Front closure for a thermal camera pod. It holds the window, carries the camera and keeps hose spray out.

Datum is the pod tube's front edge, on the tube's axis. The tube is 128 mm outside. Its bore is 121.5 mm down to 10.5 mm deep, then narrows to a smooth 120 mm seat from 11.8 to 21 mm deep. Four countersunk M4 holes, at 45° to the vertical, lie 7 mm behind the edge. The window is a germanium disc, 59.8 mm across and 8 mm thick, to be bonded in. The camera has a 40 mm lens on the axis and hangs on a bracket with two 4.5 mm holes, 20 mm apart and 43 mm below the axis. It weighs 0.25 kg and must come out together with your part.

The surroundings are hot, wet and sooty. We build 60 a year.

The bezel is a plug with a window seat, turned from 304 bar and polished. Stainless suits the soot and washing.

A lip 6 mm thick and 128 mm across covers the tube's edge. Behind it the plug is 121.4 mm across where the screws enter, then 119.9 mm, with an O-ring groove centred 15.5 mm deep. The ring is behind the screws, so their holes stay outside the sealed room. The wider mouth keeps the ring off the screw holes as it goes in.

The window sits flush in a recess 60 mm wide and 8 mm deep, on a ledge round a 52 mm opening, which clears the 40 mm lens. Inside, the plug is hollowed to 110 mm up to a floor 11 mm deep. That leaves 17 mm of metal round the window, enough for the blind M4 threads of camera bracket and tube without a leak path.

The model, in build123d:

```python
"""Pod bezel."""

import math
from build123d import *

MOUTH = 1.5
RING_GROOVE = (3.2, 2.7)
POD_D = 128
POD_BORE = 120
BEZEL_T, BEZEL_FLOOR, BEZEL_SCREW_Z, WINDOW_D, WINDOW_T = 6, -11, -7, 60, 8
TRAY_SCREWS = [(-10, -43), (10, -43)]
BEZEL_SEAL_Z = -15.5
X, Y, Z = Vector(1, 0, 0), Vector(0, 1, 0), Vector(0, 0, 1)
PITCH = {3: 0.5, 4: 0.7, 5: 0.8, 6: 1, 8: 1.25, 10: 1.5, 12: 1.75, 16: 2}  # ISO coarse threads


def at(point, z=Z, x=None):
    """A place whose own Z looks along z."""
    z = Vector(z)
    return Plane(Vector(point), x_dir=x or (X if abs(z.normalized().X) < 0.5 else Z if abs(z.Z) < 1e-6 else Y), z_dir=z).location


def polar(radius, angle, z=0):
    return Vector(radius * math.cos(math.radians(angle)), radius * math.sin(math.radians(angle)), z)


def radial(diameter, angles, z):
    return [at(polar(diameter / 2, a, z), polar(1, a), Z) for a in angles]


def round_trip(points):
    return list(zip(points, points[1:] + points[:1]))


def outline(points):
    """A polygon in the open sketch, whichever way round its corners are listed."""
    area = sum(a[0] * b[1] - a[1] * b[0] for a, b in round_trip(points))
    Polygon(*(points if area > 0 else points[::-1]), align=None)


def steps(start, outside, inside=(), edge=0.5):
    """Half section of a turned piece. outside and inside: (diameter, up to z) from start on. Its corners are chamfered by edge."""
    def side(run):
        levels = [start] + [z for _, z in run]
        return [Vector(d / 2, z) for (d, _), low, high in zip(run, levels, levels[1:]) for z in (low, high)]

    corners, points = side(outside) + side(inside or [(0, outside[-1][1])])[::-1], []
    for k, here in enumerate(corners):
        back, on = corners[k - 1] - here, corners[(k + 1) % len(corners)] - here
        if edge and here.X > 0 and on.cross(back).Z > 0 and min(back.length, on.length) > 2.1 * edge:
            points += [here + back.normalized() * edge, here + on.normalized() * edge]
        else:
            points.append(here)
    with BuildSketch(Plane.XZ) as half:
        outline([(p.X, p.Y) for p in points])
    return half.sketch


def groove(root, z, width):
    """A groove for a circlip or an O-ring, from z upward."""
    revolve(steps(z, [(root + 10, z + width)], [(root, z + width)], edge=0), mode=Mode.SUBTRACT)


def drilled(d, depth):
    """A plain hole down from each open location."""
    with Locations((0, 0, 0.6 - depth / 2 - 0.3)):
        Cylinder(d / 2, depth + 0.6, mode=Mode.SUBTRACT)


def ring_groove(bore, z):
    """For a 2 mm O-ring at z that seals in that bore, squeezed by 20%."""
    under, width = RING_GROOVE
    groove(bore - under, z - width / 2, width)


def blind(d, depth):
    """A drilled hole that ends in the drill's point."""
    drilled(d, depth)
    with Locations((0, 0, -depth)):
        Cone(0, d / 2, d / 2 * math.tan(math.radians(31)), align=(Align.CENTER, Align.CENTER, Align.MAX), mode=Mode.SUBTRACT)


def tapped(d, depth, spare=3):
    """A blind tapped hole: the thread, and spare pitches of core hole under it."""
    drilled(d, depth)
    blind(d - PITCH[d], depth + spare * PITCH[d])


def bezel_screws(diameter, z):
    return radial(diameter, (45, 135, 225, 315), z + BEZEL_SCREW_Z)


spigot = POD_BORE + MOUTH - 0.1
with BuildPart() as bezel:
    revolve(steps(-20, [(POD_BORE - 0.1, BEZEL_SCREW_Z - 3), (spigot, 0), (POD_D, BEZEL_T)],
                  [(110, BEZEL_FLOOR), (WINDOW_D - 8, BEZEL_T - WINDOW_T), (WINDOW_D, BEZEL_T)], edge=0.8))
    ring_groove(POD_BORE, BEZEL_SEAL_Z)
    with Locations(*bezel_screws(spigot, 0)):
        tapped(4, 8)
    with Locations(*[at((x, y, BEZEL_FLOOR), -Z) for x, y in TRAY_SCREWS]):
        tapped(4, 8)

result = bezel.part
```
